One plate closes a robot's cabinet and tank, and carries the mist unit above. Datum: cabinet centre and top edge; (x, y) in mm, y forward.

- Cabinet, 280 × 300: M4 nuts at (132, 0), (±65, ±141.5), (±105, ±141.5), (−106, ±58).
- Tank below: gasket; M4 at (23 ± 90, 0 and ±56), (23 and 23 ± 66, ±113).
- Hood posts, M6: x −102 and 92, y −30 and 85; each pulls with up to 430 N.
- Basin: three M5 tie rods, radius 87 about (0, 25), at 30, 150 and 270 degrees.
- PVC pipes, leak-tight: 25 at (0, 25), 12 at (0, 76), filler 63 at (70, −80), cable collar 32 at (−108, 0).
- Return hose, 10 outside: (0, −37). M10 floats: (±15, −88). M12 gland: (−45, −75).
- Two M4 hanging screws below: (−128, ±110).

Chlorine and peroxide splash it. 200 a year.

Four PVC pipes must be leak-tight in this plate, which settles the material. In PVC they are solvent-cemented straight into their holes, with 0.1 mm of play. A steel plate would need a seal or a welded socket for each, and would corrode.

It is routed from 10 mm sheet, 280 × 300 mm, flush with the cabinet. Ten millimetres are thick enough to tap directly for tie rods, floats, gland and hanging screws.

Filler and cable collar sit in seats 5 mm deep over smaller holes of 40 and 28 mm, so they stand on a ledge at a set height. The 25 and 12 mm pipes pass through and are cemented over the full thickness. The return hose is pressed into a hole 0.5 mm smaller than itself.

The eleven cabinet screws are countersunk and lie flush. The twelve tank screws have plain 5.5 mm holes, which allow for the spread of a moulded tank. The hood posts are bolted from below through 6.6 mm holes.

CAD program (FreeCAD, mm):

```python
"""Bulkhead. Lid of tank and cabinet, and floor of the mist unit."""

import math
import FreeCAD as App
import Part
from FreeCAD import Vector

CLEAR = {3: 3.4, 4: 4.5, 5: 5.5, 6: 6.6, 8: 9}  # ISO 273 medium
SUNK_HEAD = 2.24  # ISO 10642 head, in diameters
CABINET_W = 280
CABINET_L = 300
BULKHEAD_T = 10
SHEET_T = 1.2
CABINET_BEND_R = 3
SIDE_NUT = (132, 0)
FLANGE_NUT_X, FLANGE_NUT_Y = (-105, -65, 65, 105), 141.5  # a push of 100 N on the robot's spray head, 1 m above this plate, pulls on each screw of one flange with about 90 N
PANEL_PEGS = [(-128, -110), (-128, 110)]
PARTITION_NUTS = [(-106, -58), (-106, 58)]
TANK_X = 23
TANK_NUT_LINE = (90, 113)
TANK_NUT_PITCH = (66, 56)
HOSE_D = 10
BASIN_Y = 25
TIE_R = 87
FEED_AT = (0, 76)
VALVE_AT = (0, -37)
WEIR_D = 25
FEED_D = 12
HOSE_HOLE = HOSE_D - 0.5
CEMENT = 0.1  # play of a solvent-cemented pipe
PIPE_SEAT = 5
FILLER_AT = (70, -80)
FILLER_HOLE = 40
TANK_FLOATS = [(-15, -88), (15, -88)]
GLAND_AT = (-45, -75)
LOOM_AT = (-108, 0)
LOOM_D = 32
LOOM_T = 2
HOOD_POSTS = [(-102, -30), (92, -30), (-102, 85), (92, 85)]
MAST_D = 63


def polar(radius, angles, at=(0, 0)):
    return [(at[0] + radius * math.cos(math.radians(a)), at[1] + radius * math.sin(math.radians(a))) for a in angles]


BASIN_AT = (0, BASIN_Y)
TIES = polar(TIE_R, (30, 150, 270), BASIN_AT)
FLANGE_NUTS = [SIDE_NUT, *((x, end * FLANGE_NUT_Y) for end in (-1, 1) for x in FLANGE_NUT_X)]
TANK_NUTS = [p for s in (-1, 1) for k in (-1, 0, 1) for p in ((s * TANK_NUT_LINE[0], k * TANK_NUT_PITCH[1]), (k * TANK_NUT_PITCH[0], s * TANK_NUT_LINE[1]))]
TANK_SCREWS = [(TANK_X + x, y) for x, y in TANK_NUTS]


def holes(shape, places, d, depth=None, sunk=None):
    """Holes into the top face. With a depth they have a flat floor; sunk names the countersunk screw."""
    down = Vector(0, 0, -1)
    tools = []
    for x, y in places:
        at = Vector(x, y, BULKHEAD_T)
        tool = Part.makeCylinder(d / 2, depth or BULKHEAD_T + 1, at, down)
        if sunk:
            head_r = SUNK_HEAD * sunk / 2
            tool = tool.fuse(Part.makeCone(head_r, 0, head_r, at, down))
        tools.append(tool)
    return shape.cut(tools)


def sunk_holes(shape, places, m):
    return holes(shape, places, CLEAR[m], sunk=m)


part = Part.makeBox(CABINET_W, CABINET_L, BULKHEAD_T, Vector(-CABINET_W / 2, -CABINET_L / 2, 0))
corners = [e for e in part.Edges if abs(e.CenterOfMass.z - BULKHEAD_T / 2) < 1e-6]
part = part.makeFillet(CABINET_BEND_R + SHEET_T, corners)
part = sunk_holes(part, FLANGE_NUTS + PARTITION_NUTS, 4)
part = holes(part, PANEL_PEGS, 4)
part = holes(part, HOOD_POSTS, CLEAR[6])
part = holes(part, TANK_SCREWS, CLEAR[5])
part = holes(part, TIES, 5)
part = holes(part, TANK_FLOATS, 10)
part = holes(part, [GLAND_AT], 12)  # M12 x 1.5
part = holes(part, [LOOM_AT], LOOM_D - 2 * LOOM_T)
part = holes(part, [LOOM_AT], LOOM_D + CEMENT, PIPE_SEAT)
part = holes(part, [BASIN_AT], WEIR_D + CEMENT)
part = holes(part, [FEED_AT], FEED_D + CEMENT)
part = holes(part, [VALVE_AT], HOSE_HOLE)
part = holes(part, [FILLER_AT], FILLER_HOLE)
part = holes(part, [FILLER_AT], MAST_D + CEMENT, PIPE_SEAT)

result = part
Part.show(result)
```
